An electronics plate spans the inside of a welded robot hull, and needs a support along each side wall. Design that support; one shape should serve both sides, so we need 300 a year.

Datum is the wall's inner face, at the height of the plate's underside and the middle of its length. The wall is 3 mm S235. The plate is 3 mm thick and 216 mm long, and its edge stops 31 mm from the wall. It has two 5.5 mm holes for M4 x 10 screws, 38 mm from the wall and 96 mm either side of the middle. The plate is fitted from above, and nobody can hold a nut beneath it.

A motor lies 7 mm below the plate's underside, from 10 to 120 mm off the wall. The loaded plate weighs 2.5 kg; at 3 g each support takes 37 N. The hull is painted after welding.

A plain angle does this job: one leg against the wall, one under the plate. It is laser-cut from 3 mm S235 and folded once, the same sheet as the wall, so both edges of the weld take heat alike.

The level leg reaches 47 mm from the wall, which puts 16 mm of it under the plate's edge. The other leg turns up 25 mm. Only the 3 mm of the level leg and the 2 mm heads of its pressed-in nuts then lie below the plate, and 2 mm stay free above the motor.

The M4 x 10 screws are too long for that gap: they end 10 - 3 = 7 mm below the plate's underside, practically on the motor. I ask the plate's designer to change them to M4 x 8, which end 8 - 3 = 5 mm below it, flush with the nuts, and keep the 2 mm free. The model below shows only the holes for the nuts, and no screws.

Strength isn't the issue: 37 × 38 / (216 × 3² / 6) = 4 MPa.

Two 5.4 mm holes, 192 mm apart, take pressed-in M4 nuts, as no spanner gets underneath. They lie evenly about the middle of the length, so the piece can be turned round for the other wall. It is as long as the plate, 216 mm.

The part in OpenSCAD (millimetres):

```openscad
// Ledge. The origin is on the wall's inner face at the underside of the level leg, 3 mm below the brief's datum; the leg reaches toward -y.

$fn = 96;
eps = 0.01;

HULL_Y = 180;
HULL_T = 3;
INSIDE_Y = HULL_Y - HULL_T;
SHELF = [216, 292];
SHELF_SCREWS = [192, 278];
LEDGE_Y = 130;
LEDGE_Z = 25;
CLINCH_HOLE = 5.4;  // for pressed-in M4 nuts, which take M4 x 8 screws: longer ones come too near the motor

function polar(centre, radius, degrees) =
    centre + radius * [cos(degrees), sin(degrees)];

function arc(centre, radius, from, to) =
    let (steps = ceil(abs(to - from) * $fn / 360))
    [for (i = [0 : steps]) polar(centre, radius, from + (to - from) * i / steps)];

// The section of a bent sheet: a level leg and an upright one, their outer faces meeting at the origin; the inside radius is t.
module bent(leg, height, t) {
    centre = [-2 * t, 2 * t];
    polygon(concat(
        [[-leg, 0]],
        arc(centre, 2 * t, -90, 0),
        [[0, height], [-t, height]],
        arc(centre, t, 0, -90),
        [[-leg, t]]
    ));
}

LEDGE_SCREWS = [for (x = [-1, 1]) [x * SHELF_SCREWS[0] / 2, SHELF_SCREWS[1] / 2 - INSIDE_Y]];

module ledge() {
    difference() {
        rotate([90, 0, 90])
            linear_extrude(SHELF[0], center = true)
                bent(INSIDE_Y - LEDGE_Y, LEDGE_Z, HULL_T);
        for (p = LEDGE_SCREWS)
            translate([p[0], p[1], -eps])
                cylinder(d = CLINCH_HOLE, h = HULL_T + 2 * eps);
    }
}

ledge();
```
